Please design the left outer skin of an unmanned aircraft's body, 100 a year. Positions are aft of the nose, and up from the keel.

It is glued to five frames, at 116, 262, 889, 1118 and 1196 mm, the widest 276 mm across, and to its right-hand twin on the centreline. The body ends at 1205. The wing sits flat at height 226 from 868 aft; more than 123 mm from the centreline, its leading edge reaches forward to 794, at height 242. The canopy's edge rises aft at 4.7° to a corner at 655, height 150, then climbs at 53°.

Through it pass an 18 mm nose strut (143, on the centreline), two 24 mm gear spacers (995 and 1059, 95 out), a 4 mm static port (520, height 112) and two 2.2 mm latch screws (585, heights 117 and 127). The belly must drain.

Engine air enters through the side and leaves at the rear end in a channel about 75 high and 25 deep, centred 135 up. Frames take the main loads; the skin sees about 700 Pa, sun and rain, and inside, from 845 aft, any petrol that leaks from the tank and its hoses.

At 100 a year a large, light, doubly curved shell calls for a cheap tool, so I vacuum-form it in ABS, 1.6 mm thick, and trim it on a router. A whole body would lock onto its form; a half, split on the centreline, lifts off. Keel and crown fall away by 2° towards the sides for the same reason.

The half width is 140 mm, which leaves the frames their 276 mm. The air channel is a ramp sunk into the side from about 1050 mm aft, formed with the shell, so it needs no separate duct and nothing sticks out into the wind.

The top edge stops 0.5 mm below the wing's seat, so the wing bears on the structure and not on the plastic. Holes are 21 mm for the strut (half in each shell), 25 mm for the spacers, 4.2 mm for the static port and 2.4 mm for the latch screws. Two 7 mm holes drain the belly near the engine. Water further forward can't reach them: the frames at 116, 262 and 889 each hold it back, and the strut's hole lies uphill when the aircraft stands nose up on its wheels. So three more 7 mm holes, 35 mm out, lie 10 mm ahead of those frames, at 106, 252 and 879. There is also a 5 mm hole 15 mm out at 252: a web beside the nose leg, glued to the belly 18.5 to 24.5 mm out, keeps the water that comes in round the strut from the hole further out, and the keel strip, which reaches 12 mm out, leaves no room for a larger one. Above the hole at 879 lies the payload floor, whose last strap slots end at 813, so water would stand about 5 mm deep on it against the frame at 889. I ask the floor's designer for two 7 mm holes at 879, 35 mm out on each side.

Paint outside keeps the sun off. Petrol softens and cracks bare ABS, so paint outside alone isn't enough: the inside from 845 aft and all cut edges there, round the holes too, get petrol-proof two-pack paint as well, with the glue faces masked.

CAD program (FreeCAD, mm):

```python
"""Port pod shell. Painted outside, and from 845 aft also inside and on all cut edges, against petrol; glue faces are masked."""

import math
import FreeCAD as App
import Part
from FreeCAD import Vector

INCIDENCE = 2
SEAM_BOND, GAP = 0.16, 0.5  # the glue line between formed halves; a seam between loose pieces
POD_WALL, POD_END, SADDLE, POD_HALF = 1.6, 1205, 226, 140
DRAFT = 2  # keel and crown fall away to the sides
POD = [(0, 5, 76, 86, 81, 2, 2), (3, 18, 64, 100, 81, 2.1, 2), (12, 36, 50, 122, 82, 2.3, 2), (35, 62, 32, 156, 84, 2.8, 2),
       (75, 90, 14, 196, 87, 3.5, 2.05), (125, 111, 4, 231, 92, 4.3, 2.1), (190, 127, 0, 260, 97, 5.1, 2.25), (270, 136, 0, 279, 100, 5.7, 2.4),
       (370, POD_HALF, 0, 285, 100, 6, 2.5), (500, POD_HALF, 0, 280, 100, 6, 2.6), (620, POD_HALF, 0, 274, 100, 6, 2.7),
       (730, POD_HALF, 0, 272, 100, 6, 3), (800, POD_HALF, 0, 273, 100, 6, 4.8), (872, POD_HALF, 0, 279, 100, 6, 9),
       (1050, POD_HALF, 0, 268, 100, 6, 5.5), (1130, POD_HALF, 0, 256, 100, 6, 4.8), (POD_END + 30, 138, 0, 236, 100, 6, 4)]
SEAM_Y, SEAM_Z, SEAM_ANGLE, SEAM_SLANT = 655, 150, 4.7, 53  # the canopy's corner, and the slopes of its two edges
SCOOP_Z = 135
SCOOP = [(1035, -3, 8), (1075, 5, 22), (1130, 15, 33), (POD_END + 35, 31, 39)]  # station, depth, half height
CANOPY_LATCH_Y = 585
STATIC = (520, 112)
# distance out, station and diameter; each lies just ahead of a frame, where water gathers when parked
DRAINS = [(35, 106, 7), (35, 252, 7), (15, 252, 5), (35, 879, 7), (24, 1108, 7), (24, 1188, 7)]
SKIN = 1
WING_Y = 794
CHORD = 420
NOTCH_X = 123
NOTCH_Y = 75
BOW_Y = 1027
BOW_BOLTS = (190, 64)
STRUT_Y = 143
STRUT_D = 18
BOW_SPACER = 24


def sin(a):
    return math.sin(math.radians(a))


def cos(a):
    return math.cos(math.radians(a))


def tan(a):
    return math.tan(math.radians(a))


def solve(f, low, high):
    """Where the rising function f passes zero."""
    for _ in range(32):
        mid = (low + high) / 2
        low, high = (mid, high) if f(mid) < 0 else (low, mid)
    return mid


def steps(a, b, count):
    return [a + (b - a) * k / count for k in range(count + 1)]


def row_at(rows, y):
    """The row at station y, on curves that pass through the given rows and never overshoot them."""
    k = max([0] + [i for i in range(len(rows) - 1) if rows[i][0] <= y])
    rate = lambda i, j: (rows[i + 1][j] - rows[i][j]) / (rows[i + 1][0] - rows[i][0])

    def slope(i, j):
        if i in (0, len(rows) - 1):
            return rate(min(i, len(rows) - 2), j)
        p, q = rate(i - 1, j), rate(i, j)
        return 2 * p * q / (p + q) if p * q > 0 else 0

    h = rows[k + 1][0] - rows[k][0]
    t = (y - rows[k][0]) / h
    return [(1 + 2 * t) * (1 - t) ** 2 * rows[k][j] + t * (1 - t) ** 2 * h * slope(k, j) + t * t * (3 - 2 * t) * rows[k + 1][j]
            + t * t * (t - 1) * h * slope(k + 1, j) for j in range(1, len(rows[0]))]


def loft(wires):
    return Part.makeLoft(wires, True, False, False, 8)


class Hull:
    """A smooth body along y through rows. Round a section, angle 0 is the port side and 90 the crown."""

    def __init__(self, rows, draft, count):
        self.rows, self.lean, self.count = rows, tan(draft), count

    def outer(self, y, angle):
        half, keel, crown, mid, below, above = row_at(self.rows, y)
        high, n = (crown - mid, above) if sin(angle) > 0 else (mid - keel, below)
        r = (abs(cos(angle)) ** n + abs(sin(angle)) ** n) ** (-1 / n)
        x = half * r * cos(angle)
        return Vector(x, y, mid + (high - abs(x) * self.lean) * r * sin(angle))

    def normal(self, y, angle):
        along = self.outer(y + 0.1, angle) - self.outer(y - 0.1, angle)
        around = self.outer(y, angle + 0.2) - self.outer(y, angle - 0.2)
        return along.cross(around).normalize()

    def point(self, y, angle, wall=0):
        """The point at station y that lies wall inside the surface."""
        n = self.normal(y, angle)
        return self.outer(y, angle) - Vector(n.x, 0, n.z) * (wall / (1 - n.y ** 2))

    def angle(self, y, z):
        return solve(lambda a: self.outer(y, a).z - z, -88, 88)

    def under(self, y, x):
        """The angle at which the belly passes x."""
        return solve(lambda a: self.outer(y, a).x - x, -90, -30)

    def seat(self, y, angle):
        """A place on the surface: z outward, y up along it."""
        x, z = Vector(0, 1, 0), self.normal(y, angle)
        return App.Placement(self.outer(y, angle), App.Rotation(x, z.cross(x), z, "ZXY"))

    def ring(self, at):
        points = [at(225 + 360 * k / self.count) for k in range(self.count)]
        curve = Part.BSplineCurve()
        curve.interpolate(Points=points, PeriodicFlag=True, Parameters=[float(k) for k in range(self.count + 1)])
        return Part.Wire([curve.toShape()])

    def section(self, y, wall=0):
        return self.ring(lambda a: self.point(y, a, wall))


def prism(points, x0=-200, x1=200):
    """A side outline (y, z), from x0 to x1."""
    outline = [Vector(x0, y, z) for y, z in points]
    return Part.Face(Part.makePolygon(outline + outline[:1])).extrude(Vector(x1 - x0, 0, 0))


POD_HULL = Hull(POD, DRAFT, 48)
SCOOP_HULL = Hull([(y, 25, SCOOP_Z - high, SCOOP_Z + high, SCOOP_Z, 3, 3) for y, _, high in SCOOP], 8, 24)


def pod_body(wall=0):
    stations = [POD[-1][0] * t ** 1.9 for t in steps(0, 1, 40)]
    tip = POD_HULL.ring(lambda a: POD_HULL.outer(0, a) + Vector(0, wall, 0))
    rings = [POD_HULL.ring(lambda a: POD_HULL.outer(y, a) - POD_HULL.normal(y, a) * wall) for y in stations[1:-1]]
    return loft([tip, *rings, POD_HULL.section(stations[-1], wall)])


def scoop_section(y, grow=0):
    return SCOOP_HULL.section(y, -grow).translated(Vector(POD_HALF + SCOOP_HULL.rows[0][1] - row_at(SCOOP, y)[0], 0, 0))


def scoop(grow=0):
    """The sunk cooling ramp in the port side."""
    return loft([scoop_section(y, grow) for y in steps(SCOOP[0][0], SCOOP[-1][0], 8)])


def canopy_edge():
    """Nose, corner and top of the canopy's edge as (y, z)."""
    return [(SEAM_Y - 700, SEAM_Z - 700 * tan(SEAM_ANGLE)), (SEAM_Y, SEAM_Z), (SEAM_Y + 160 / tan(SEAM_SLANT), SEAM_Z + 160)]


def canopy_space():
    edge = canopy_edge()
    return prism([*edge, (edge[0][0], edge[2][1])])


def wing_shape(s):
    """A flat bottom that lies level on the pod."""
    u = s * s
    return (1 - u) * (tan(INCIDENCE) + SKIN / CHORD) * math.sqrt(1 - max(1 - u / 0.2, 0) ** 4)


def flat(s, wall=0):
    """(y, z) of the wing's lower surface at share s * s of the chord, wall inside it."""
    outer = lambda v: complex(CHORD * v * v, CHORD * wing_shape(v) + SKIN * v * v)
    run = outer(s + 1e-4) - outer(s - 1e-4)
    p = outer(s) - 1j * wall * run / abs(run)
    return p.real, -p.imag


WING_ON_POD = App.Placement(Vector(0, WING_Y, SADDLE + (SKIN + CHORD * tan(INCIDENCE)) * cos(INCIDENCE)),
                            App.Rotation(Vector(1, 0, 0), -INCIDENCE))
POD_STEP = WING_Y + NOTCH_Y - 1
LATCH_HOLES, LATCH_BASE = 10, 22


def canopy_latch_seat():
    """The port latch under the seam."""
    seam = SEAM_Z - (SEAM_Y - CANOPY_LATCH_Y) * tan(SEAM_ANGLE)
    return POD_HULL.seat(CANOPY_LATCH_Y, POD_HULL.angle(CANOPY_LATCH_Y, seam - LATCH_BASE))


def latch_screws(seat):
    return [seat * App.Placement(Vector(0, d, 0), App.Rotation()) for d in (-LATCH_HOLES / 2, LATCH_HOLES / 2)]


def upright(x, y, z):
    """A place on the keel, z down."""
    return App.Placement(Vector(x, y, z), App.Rotation(Vector(0, 1, 0), 180))


CANOPY_LATCH = canopy_latch_seat()
GEAR_BOLTS = [(BOW_BOLTS[0] / 2, BOW_Y + y * BOW_BOLTS[1] / 2) for y in (-1, 1)]
STATIC_SEAT = POD_HULL.seat(STATIC[0], POD_HULL.angle(*STATIC))
POD_HOLES = [(upright(0, STRUT_Y, 4), STRUT_D + 3), *[(upright(x, y, 6), BOW_SPACER + 1) for x, y in GEAR_BOLTS],
             *[(p, 2.4) for p in latch_screws(CANOPY_LATCH)], *[(POD_HULL.seat(y, POD_HULL.under(y, x)), d) for x, y, d in DRAINS], (STATIC_SEAT, 4.2)]


def drilled(holes):
    """Drills through a shell, for holes given as (place, diameter)."""
    return [Part.makeCylinder(d / 2, 10, Vector(0, 0, -5)).transformed(place.toMatrix()) for place, d in holes]


def wing_seat_edge():
    """The pod's edge under the wing's leading edge, from the saddle forward and up, as (y, z)."""
    nose = [WING_ON_POD.multVec(Vector(0, *flat(s, -GAP))) for s in (0.3, 0.2, 0.12, 0.06)]
    return [(POD_STEP, SADDLE - GAP), *[(p.y, p.z) for p in nose], (WING_Y - 1, nose[-1].z + 2), (WING_Y - 1, 300)]


def make_port_pod_shell():
    shell = pod_body()
    shell = shell.cut(Part.makeBox(200 + SEAM_BOND / 2, 1310, 310, Vector(-200, -10, -10)))
    shell = shell.cut(canopy_space())
    shell = shell.cut(prism([(POD_STEP, 300), (POD_STEP, SADDLE - GAP), (POD_END, SADDLE - GAP), (POD_END, -10), (1300, -10), (1300, 300)]))
    shell = shell.cut(prism([(POD_STEP + 5, 300), (POD_STEP + 5, SADDLE - GAP), *wing_seat_edge()], NOTCH_X - GAP))
    shell = shell.removeSplitter()
    shell = shell.cut(scoop())
    shell = shell.cut(pod_body(POD_WALL).cut(scoop(POD_WALL)))
    for drill in drilled(POD_HOLES):
        shell = shell.cut(drill)
    return shell


result = make_port_pod_shell()
Part.show(result)
```
